Cutting blade for a robotic mower. Three hang under a disc that turns at 2,900 rpm, and each swings freely on its own pivot.

Requirements:
- Pivot: 64 mm from the disc's axis, a shoulder 6 mm across and 1.2 mm long under a head of 11 mm.
- Together the blades must sweep a circle at least 160 mm wide; the surroundings are clear to a radius of 91.7 mm.
- A blade that meets a stone or a foot must fold back, if need be all the way under the disc. Screw heads there reach out to 19 mm from the axis.
- It should carry as little energy as possible, yet cut grass cleanly for weeks.
- Wet grass, sand, no care by the owner.
- Owners change blades themselves.
- 60,000 a year in new mowers, plus spares.

Little energy means little mass, so the blade is a plain plate of 33 × 18 × 0.6 mm, about 2.4 g. At 2,900 rpm it pulls outward with 0.0024 × 0.072 × 304² = 16 N. That holds it straight in grass and lets it fold at a stone. The steel beside the eye sees only 3 MPa, so strength doesn't ask for more thickness.

The eye lies 9 mm from one end. The other end reaches 24 mm out, to a circle of 176 mm, which leaves room for worn tips. A blade of 35 mm would sweep 180 mm, but as it folded back, its outer corner would swing out to 91.7 mm from the disc's axis, with 0.15 mm of play in the hole, and leave no gap to the surroundings. At 33 mm the corner lies 25.6 mm from the middle of the eye and stays within 64 + 25.6 + 0.15 = 89.8 mm, so a gap of 1.9 mm is left. Folded inward, the blade's corners stay 38 mm from the disc's axis, clear of the screw heads. The hole of 6.3 mm and the 0.6 mm of height to spare under the head let it swing even with sand in the joint.

Both long edges are ground at 20°, so a blunt blade can be turned over. Stainless 420 can be blanked soft and hardened afterwards, and it holds an edge in wet grass.

The part in CadQuery (millimetres):

```python
"""Blade. Origin: the middle of its eye, on its underside. Both long edges cut."""

import math
import cadquery as cq

BLADE_L = 33  # at 35 the outer corner would reach the surroundings as the blade folds
BLADE_W = 18
BLADE_T = 0.6
BLADE_EYE = 9
BLADE_HOLE = 6.3
BLADE_BEVEL = 20

run = BLADE_T / math.tan(math.radians(BLADE_BEVEL))
blade = (
    cq.Workplane("YZ")
    .workplane(offset=-BLADE_EYE)
    .polyline([(-BLADE_W / 2, 0), (BLADE_W / 2, 0), (BLADE_W / 2 - run, BLADE_T), (run - BLADE_W / 2, BLADE_T)])
    .close()
    .extrude(BLADE_L)
    .cut(cq.Workplane("XY").circle(BLADE_HOLE / 2).extrude(BLADE_T))
)

result = blade
```
